A pool robot's handle can be set askew. Each arm's pin passes through a slider in a curved slot of the shell, and has to lock behind it.
- Datum: the robot's upright pump axis, at the height of the slot's middle.
- Nine settings, 3.75° apart, from -15° to +15°.
- The pin has a 6 mm shank and a head 10 mm in diameter and 4 mm thick, on the inside. A spring pulls it outward with 7 N; the owner pushes it 5 mm inward to free it. The two arms' pins lie on one straight line.
- The slider's flange, 24 mm long and 16 mm high, has its inner face at radius 185.1. It must be kept level. The slider's tongue, 10 mm high, runs in the shell's slot, which is 10.6 mm high.
- The shell offers two downward bosses for 3.5 mm screws, 12 mm up, at 44 mm to each side and 165 mm out from the axis.
- Lifting the robot pulls each pin up with 75 N, or one with nearly twice that if the handle is gripped at one end.
- 40,000 a year.

The pin's head has to drop into a notch and slide between notches, wet, for years. Acetal does that without grease, and moulding makes nine notches as cheaply as one.

The bracket is a strip 4 mm thick, curved about the pump axis. With the arms set equally far to opposite ends of the robot, the pins point at that axis and the head meets every notch alike. Otherwise it leans by the mean of the two settings, both counted toward the same end. The head catches only above and below the slot for the shank, where it is 7.5 mm wide. With both arms at one end it leans 15°, and 7.5 mm × tan 15° = 2.0 mm of a notch's 2.3 mm is lost on one side: the 0.3 mm left is too little, and the lock can't be trusted to hold. The owner's instructions must keep the mean within 7.5°, where 1.3 mm still holds. The notches are 10.6 mm wide at their floor for the 10 mm head. They are 2.3 mm deep, well inside the 5 mm that the owner can push. At this radius they lie 11.9 mm apart. A slot, 6.6 mm high at its narrowest, runs through all nine for the shank. It cuts away the thin middle of the walls between neighbours; what stands above and below it is over 3 mm thick.

On the outside two rails stand 16.2 mm apart and keep the slider's flange level with 0.1 mm a side. They also take the first of the pull when the robot is lifted. Two ears carry it on: their tops press up against the shell's bosses, so the screws hold only against tilting. The ears couldn't carry it all. With 150 N at the middle notch each has 75 N, 17 mm out from the edge of its 7.6 mm boss; in a section 12 mm wide and 3 mm thick that makes 75 × 17 / 18 = 71 MPa, above acetal's yield of about 65 MPa. Long before that, when the rail has given 0.2 mm, the slider's tongue meets the edge of the shell's slot, and the shell takes the rest.

The model, in build123d:

```python
"""Lock bracket. The origin lies on the pump axis, at the height of the slot's middle; z points outward to the bracket, y up."""

import math
from functools import cache
from build123d import *

DRAFT = 0.6  # degrees, on the moulded walls; the rails' low inner sides and the screw holes have none
SLOPE = math.tan(math.radians(DRAFT))
WALL = 3
SMALL_SCREW, BODY_SCREW, PLATE_SCREW = 2.9, 3.5, 4.2  # thread-forming, A4 stainless
CLEAR = {SMALL_SCREW: 3.3, BODY_SCREW: 4, PLATE_SCREW: 4.7, 4: 4.5}
SLOT_Z = 170
NOTCH_PITCH = 3.75
NOTCHES = 9
LOCK_HEAD = (10, 4)
BRACKET_R, NOTCH_FLOOR, BRACKET_HEIGHT = (180.9, 184.9), 183.2, 24.6
BRACKET_SCREW, BRACKET_TOP = (44, 165), SLOT_Z + 12
SLIDER_FLANGE = (24, 16)


def cone(d0, d1, z0, z1):
    """Round about z: d0 across at z0, d1 at z1."""
    if z1 < z0:
        return cone(d1, d0, z1, z0)
    base = Plane.XY.offset(z0)
    return Solid.make_cylinder(d0 / 2, z1 - z0, base) if d0 == d1 else Solid.make_cone(d0 / 2, d1 / 2, z1 - z0, base)


def rod(d, z0, z1):
    return cone(d, d, z0, z1)


def peg(d, root, tip):
    """A boss or a cored hole, d across at its root and drafted toward its tip."""
    return cone(d, d - 2 * SLOPE * abs(tip - root), root, tip)


def turned(points, arc=360):
    """An outline (radius, z) revolved about z."""
    return Solid.revolve(Face(Wire.make_polygon([(r, 0, z) for r, z in points])), arc, Axis.Z)


def frame(x0, x1, y0, y1, corner, z, grow=0):
    """A rectangle with round corners, square to z."""
    with BuildSketch(Plane.XY.offset(z)) as outline:
        with Locations(((x0 + x1) / 2, (y0 + y1) / 2)):
            if corner:
                RectangleRounded(x1 - x0 + 2 * grow, y1 - y0 + 2 * grow, max(corner + grow, 0.3))
            else:
                Rectangle(x1 - x0 + 2 * grow, y1 - y0 + 2 * grow)
    return outline.sketch.wire()


def pad(x0, x1, y0, y1, root, tip, corner=0, grow=0):
    """A rib, pad or pocket, of these sizes at its root and drafted toward its tip."""
    return Solid.make_loft([frame(x0, x1, y0, y1, corner, root, grow), frame(x0, x1, y0, y1, corner, tip, grow - SLOPE * abs(tip - root))], True)


def round_the_pump(points):
    """An outline (radius, height) revolved about the pump axis, which is y here."""
    return Rot(-90, 0, 0) * turned(points)


NOTCH_END = NOTCH_PITCH * (NOTCHES - 1) / 2
HEAD_R = NOTCH_FLOOR - 1  # where the pin's head meets the notches' sides


def bracket_holes():
    return [Pos(sx * BRACKET_SCREW[0], 0, BRACKET_SCREW[1]) * Rot(-90, 0, 0) * rod(CLEAR[BODY_SCREW], 5, BRACKET_HEIGHT / 2 + 1) for sx in (1, -1)]


@cache
def make_lock_bracket():
    (r0, r1), half, end = BRACKET_R, BRACKET_HEIGHT / 2, HEAD_R * math.sin(math.radians(NOTCH_END))
    lane = SLIDER_FLANGE[1] / 2 + 0.1
    with BuildPart() as notches:
        with Locations(*[(HEAD_R * math.sin(math.radians(NOTCH_PITCH * k - NOTCH_END)), 0) for k in range(NOTCHES)]):
            add(peg(LOCK_HEAD[0] + 1, 165, r1))
        add(round_the_pump([(100, -10), (NOTCH_FLOOR, -10), (NOTCH_FLOOR, 10), (100, 10)]), mode=Mode.INTERSECT)
    with BuildPart() as bracket:
        rails = [(r1 + 1.7, -half - 1), (r1 + 1.7, -lane), (r1, -lane), (r1, lane), (r1 + 1.7, lane), (r1 + 1.7, half + 1)]  # they keep the slider level
        add(round_the_pump([(r0, -half - 1), *rails, (r0, half + 1)]))
        add(pad(-end - 16, end + 16, -half, half, r1 + 2, 160, 3), mode=Mode.INTERSECT)
        with Locations(*[(sx * BRACKET_SCREW[0], BRACKET_TOP - SLOT_Z) for sx in (1, -1)]):
            root = math.sqrt(r0 ** 2 - BRACKET_SCREW[0] ** 2) + 1.7
            add(pad(-6, 6, -WALL, 0, root, BRACKET_SCREW[1] - 5, grow=SLOPE * (root - BRACKET_SCREW[1])))
        add([notches.part, pad(-end - 4.6, end + 4.6, -3.5, 3.5, 165, r1 + 1, 3.2), *bracket_holes()], mode=Mode.SUBTRACT)
    return bracket.part


result = make_lock_bracket()
```
